When a drive tray's latch is released, this spring swings the hand lever out far enough to be gripped, and it must still press at the full 65 degrees. It sits round the lever's 2.45 mm pin, within 5.2 mm above and below mid-height, in a cradle of 5.1 mm bore. From the pin's axis with the lever shut, the fixed frame offers a flat face 2.9 mm behind, and the lever a face 10.4 mm ahead, on a bar 10 to 13 mm to the right. The hand works against the spring when closing, so its torque should stay small; 500,000 a year.

A torsion coil fits round the pin and needs no fixing of its own. I use 0.7 mm stainless spring wire on a mean diameter of 4.2 mm: 3.5 mm inside clears the pin, and 4.9 mm outside fits the cradle.

About 9.4 turns at 1 mm pitch stand 10.1 mm high and nearly fill the 10.4 mm between the limits. That many turns keep the rate low. The 65 degree swing changes the torque by only about 20 N·mm, and the wire's stress by about 600 MPa; half the turns would double both. The preload is set in coiling, so that the spring still presses when the lever is open.

Both legs are straight. One, 8.7 mm long, lies almost flat along the frame's face. The other runs 15.7 mm forward at 32 degrees and ends on the lever's bar, 12 mm from the axis.

CAD program (FreeCAD, mm):

```python
"""Lever spring, drawn wound, as it sits with the lever shut. It is coiled with its lever leg more than 65 degrees further open."""

from math import cos, radians, sin
import FreeCAD as App
import Part
from FreeCAD import Vector

PIVOT_Y = -2
KNUCKLE_Y = 0.9
PAD_FLOOR = -12.4
WIRE, COIL_R, COIL_PITCH, COILS = 0.7, 2.1, 1, 9
FIXED_WAY, LEVER_WAY = 3, -32  # the directions of its legs
COIL_ANGLE = 360 * COILS + 180 + LEVER_WAY - FIXED_WAY
COIL_H = COIL_PITCH * COIL_ANGLE / 360
FIXED_LEG, LEVER_LEG = [(seat - (COIL_R + WIRE / 2) * cos(radians(way))) / abs(sin(radians(way)))
                        for seat, way in ((KNUCKLE_Y - PIVOT_Y, FIXED_WAY), (PIVOT_Y - PAD_FLOOR, LEVER_WAY))]


def lever_spring_path():
    """From the tip that lies on the frame, round the pin, to the tip that lies on the lever."""
    helix = Part.makeHelix(COIL_PITCH, COIL_H, COIL_R)
    helix.Placement = App.Placement(Vector(0, 0, -COIL_H / 2), App.Rotation(Vector(0, 0, 1), FIXED_WAY + 90))
    coil = helix.Edges[0]
    start, end = coil.valueAt(coil.FirstParameter), coil.valueAt(coil.LastParameter)
    fixed_tip = start + Vector(cos(radians(FIXED_WAY)), sin(radians(FIXED_WAY)), 0) * FIXED_LEG
    lever_tip = end + Vector(cos(radians(LEVER_WAY)), sin(radians(LEVER_WAY)), 0) * LEVER_LEG
    return Part.Wire([Part.makeLine(fixed_tip, start), coil, Part.makeLine(end, lever_tip)])


path = lever_spring_path()
fixed_leg = path.Edges[0]
profile = Part.Wire(Part.makeCircle(
    WIRE / 2, fixed_leg.valueAt(fixed_leg.FirstParameter), fixed_leg.tangentAt(fixed_leg.FirstParameter)
))
spring = path.makePipeShell([profile], True, False)

result = spring
Part.show(result)
```
